- Holds one bearing of the drive shaft in a side plate of a rope trolley. The same piece serves both plates.
- Datum: the plate's inner face, z = 0; plus is toward the other plate.
- Plate: 3 mm thick, with a 30 mm bore and four M3 clearance holes on a 39 mm circle. Screws come from outside.
- Bearing: 10 x 26 x 8, from z = -0.35 to 7.65. Its outer ring needs 0.15 mm of end float, as plate spacing varies by 0.1.
- At the rear plate, a brake with a 30 mm bore lies on the outer face and has to be centred on the shaft.
- The wheel's hub begins at z = 8.5.
- Load: up to about 420 N radially, from rope and belt.
- Outdoors. 40 a year.

A 3 mm plate is too thin to seat an 8 mm bearing, so the seat needs its own ring. I turn it from 6061 with the 26.01 mm seat and the 29.96 mm pilot on one axis. The pilot finds the plate's bore, and at 4.5 mm long it stands 1.5 mm out of the far side, where it centres the brake. One shape then does for both plates.

The seat is 8.15 mm deep: the bearing plus its float. It ends at a lip with a 22 mm hole, which stops the outer ring. The neck round the bearing is 32 mm across, a 3 mm wall, and ends at z = 7.65, clear of the wheel's hub. At 420 N the seat sees 420 / (26 x 8) = 2 MPa.

The flange is 46 mm across and 5 mm thick, tapped through for the four M3 screws, so no nuts are needed between the plates. It is anodised black.

CAD program (CadQuery, mm):

```python
"""Bearing housing."""

import math
import cadquery as cq


def sin(degrees):
    return math.sin(math.radians(degrees))


def cos(degrees):
    return math.cos(math.radians(degrees))


def polar(r, *angles):
    return [(r * cos(a), r * sin(a)) for a in angles]


SHAFT_BEARING = (10, 26, 8)
GAP, PLATE_T = 60, 3
OUTER = GAP / 2 + PLATE_T
HOUSING_D, HOUSING_T, HOUSING_PILOT, HOUSING_NECK, HOUSING_LIP, HOUSING_LIP_T = 46, 5, 30, 32, 22, 2.5
HOUSING_SCREWS, HOUSING_PILOT_L = polar(19.5, 45, 135, 225, 315), 4.5  # the pilot stands out of the plate, and centres the brake
END_FLOAT = 0.15  # of each outer ring in its housing: the posts that space the plates are held to 0.1
BEARING_OUT = OUTER - HOUSING_LIP_T - END_FLOAT
BEARING_IN = BEARING_OUT - SHAFT_BEARING[2]

HOUSING_L = OUTER - BEARING_IN
HOUSING_SPIGOT, HOUSING_SEAT = HOUSING_PILOT / 2 - 0.02, SHAFT_BEARING[1] + 0.01  # H7

seat, end = HOUSING_SEAT / 2, HOUSING_L - PLATE_T
housing = (
    cq.Workplane("XZ")
    .polyline([
        (HOUSING_LIP / 2, -HOUSING_PILOT_L),
        (HOUSING_SPIGOT - 0.5, -HOUSING_PILOT_L),
        (HOUSING_SPIGOT, 0.5 - HOUSING_PILOT_L),
        (HOUSING_SPIGOT, 0),
        (HOUSING_D / 2, 0),
        (HOUSING_D / 2, HOUSING_T),
        (HOUSING_NECK / 2, HOUSING_T),
        (HOUSING_NECK / 2, end),
        (seat + 0.5, end),
        (seat, end - 0.5),
        (seat, HOUSING_LIP_T - PLATE_T),
        (HOUSING_LIP / 2, HOUSING_LIP_T - PLATE_T),
    ])
    .close()
    .revolve(360, (0, 0), (0, 1))
    .copyWorkplane(cq.Workplane("XY", origin=(0, 0, HOUSING_T)))
    .pushPoints(HOUSING_SCREWS)
    .hole(3, HOUSING_T)
)

result = housing
```
